Three 3 mm hardened pins, 9.6 mm off the axis at 0, 120 and 240°, carry the planets of a small gear stage; their front ends are pressed into a carrier. This plate steadies the rear ends, keeps the planets on, and turns with the carrier. It rests on the carrier's posts, which reach out to 31.5 mm diameter and have M2 threads at 60, 180 and 300° on a 23 mm circle. From that resting face a fixed wall is only 2.6 mm away, the surrounding bore is 33.5 mm, and a sun gear 5.8 mm across spins through the centre. Each pin brings about 160 N here at peak, over a free length of 7.5 mm. The robot joint it belongs to sells 1,500 a year.

The gap to the wall decides the thickness: 2 mm leaves 0.6 mm of running clearance. No screw head can stand out into that, so the three M2 screws are countersunk. At 160 N over 3 × 2 mm the pins press on the holes with 27 MPa, easy for 7075. The plate is turned from bar to 30 mm, clear of the bore, with an 8 mm hole that passes the sun with 1.1 mm all round. What matters most is where the pin holes lie. They are 2.98 mm, a 0.02 mm press, and a mismatch with the carrier would bend the short pins. So each is drilled, trued with an end mill and reamed in one holding, within a 0.015 mm zone. The pins alone locate the plate, and the screws pass through with play.

The part in CadQuery (millimetres):

```python
"""Keeper plate."""

import cadquery as cq

EDGE = 0.3  # lead-in and edge chamfer
PRESS = 0.02  # interference of h6 pins
CLEARANCE = {2: 2.2, 2.5: 2.7, 4: 4.3}  # ISO 273 fine
MOUTH = 0.2  # countersink at reamed holes

INPUT_NEEDLES_BORE = 3  # K3x5x7

PLANETS = 3
INPUT_MODULE = 0.4
INPUT_SUN_TEETH = 12
INPUT_PLANET_TEETH = 36
POST_ANGLE = 180 / PLANETS
INPUT_PIN_R = INPUT_MODULE * (INPUT_SUN_TEETH + INPUT_PLANET_TEETH) / 2
KEEPER_D, KEEPER_L, KEEPER_BORE = 30, 2, 8
KEEPER_SCREW = 2
KEEPER_SCREW_R = 11.5
KEEPER_CSK_D = 4.5

INPUT_PIN_HOLE = INPUT_NEEDLES_BORE - PRESS

REAR = cq.Plane(origin=(0, 0, 0), xDir=(1, 0, 0), normal=(0, 0, -1))
FRONT = cq.Plane(origin=(0, 0, KEEPER_L), xDir=(1, 0, 0), normal=(0, 0, 1))

# plain ring with all four edges chamfered
keeper = (
    cq.Workplane("XY")
    .circle(KEEPER_D / 2)
    .circle(KEEPER_BORE / 2)
    .extrude(KEEPER_L)
    .edges("%CIRCLE")
    .chamfer(EDGE)
)

# pin holes, countersunk from the rear
keeper = (
    keeper.copyWorkplane(cq.Workplane(REAR))
    .polarArray(INPUT_PIN_R, 0, 360, PLANETS)
    .cskHole(INPUT_PIN_HOLE, INPUT_PIN_HOLE + 2 * MOUTH, 90)
)

# screw holes, countersunk from the front
keeper = (
    keeper.copyWorkplane(cq.Workplane(FRONT))
    .polarArray(KEEPER_SCREW_R, POST_ANGLE, 360, PLANETS)
    .cskHole(CLEARANCE[KEEPER_SCREW], KEEPER_CSK_D, 90)
)

result = keeper
```
